- Ground plate of a benchtop animal treadmill. It ties a jack at the front to two uprights behind it, and two people carry the whole machine by it.
- Datum: the middle of the jack's bolt line, x across, y to the rear.
- Jack foot: two M5 bolts at x ±62, y 0; up to 230 N down.
- Uprights, 7.94 thick: at x ±229.5, each with M5 threads in its lower edge at y 274, 302 and 330, and 4 mm dowels standing out 4 mm at y 288 and 316. Together they bring up to 200 N down.
- Four pull handles with M4 threads at 100 centres, and rubber feet, 22 across and 10 high, held by M4 screws. Their places are free.
- One earth lead with an M4 ring terminal.
- Machine mass up to 30 kg. Urine and wash water drip on it.
- Room on the bench: x ±290, y -60 to 540.
- 30 a year.

The plate has to keep two uprights and a jack in line, so one flat sheet with all holes made in one jig does the job. I take 4.76 mm aluminium, 524 × 498 mm, cut by laser, then drilled, tapped and reamed. Anodising stands up to the wash water; it is masked where the earth lead needs bare metal. The dowels' holes are plugged for it too, as a coat of 10 µm would narrow them by about 0.01 mm, which is about all the play that the dowels have.

One foot stands at x 0, y 34, just behind the jack. Two stand at the front corners, one pair in front of the uprights and one pair behind them.

Reamed holes of 4.02 mm take the uprights' dowels, so the screws only clamp. All screws for uprights and handles enter from below, where the feet leave 10 mm for their heads. The handles stand 8 mm in from the side edges, outside the uprights.

The model, in CadQuery:

```python
"""Base plate. Y counts from 78 mm in front of the jack's bolt line, Z from the plate's underside."""

import cadquery as cq

BASE_W = 524
BASE_FRONT = 57
BASE_REAR = 555
BASE_T = 4.76
FEET = [(s * x, y) for x, y in ((245, 70), (128, 287), (200, 540)) for s in (-1, 1)] + [(0, 112)]
HANDLE_SPAN = 100
HANDLES = [(s * 254, y) for y in (195, 485) for s in (-1, 1)]
BASE_EARTH = (190, 440)
BASE_SPARE = (-183, 321)
PIVOT_Y = 380
UPRIGHT_IN = 225.5
UPRIGHT_SCREWS = (-28, 0, 28)
UPRIGHT_DOWELS = (-14, 14)
PLATE_T = 7.94
JACK_Y = 78
JACK_BOLT_X = 62
CLEARANCE = {2.5: 2.9, 3: 3.4, 4: 4.5, 5: 5.5, 6: 6.6}
DOWEL_D = 4
DOWEL_FIT = 0.02

JACK_BOLTS = [(s * JACK_BOLT_X, JACK_Y) for s in (-1, 1)]
HANDLE_SCREWS = [(x, y + s * HANDLE_SPAN / 2) for x, y in HANDLES for s in (-1, 1)]
UPRIGHT_FEET, UPRIGHT_PINS = (
    [(s * (UPRIGHT_IN + PLATE_T / 2), PIVOT_Y + y) for s in (-1, 1) for y in row]
    for row in (UPRIGHT_SCREWS, UPRIGHT_DOWELS)
)

base_blank = (
    cq.Workplane("XY", origin=(0, BASE_FRONT, 0))
    .box(BASE_W, BASE_REAR - BASE_FRONT, BASE_T, centered=(True, False, False))
    .edges("|Z")
    .fillet(3)
)

result = (
    base_blank.faces(">Z")
    .workplane(origin=(0, 0, BASE_T))
    .pushPoints(FEET + [BASE_EARTH, BASE_SPARE])
    .hole(4)
    .pushPoints(HANDLE_SCREWS)
    .hole(CLEARANCE[4])
    .pushPoints(UPRIGHT_FEET + JACK_BOLTS)
    .hole(CLEARANCE[5])
    .pushPoints(UPRIGHT_PINS)
    .cskHole(DOWEL_D + DOWEL_FIT, round(DOWEL_D + DOWEL_FIT + 0.6, 1), 90)
)
```
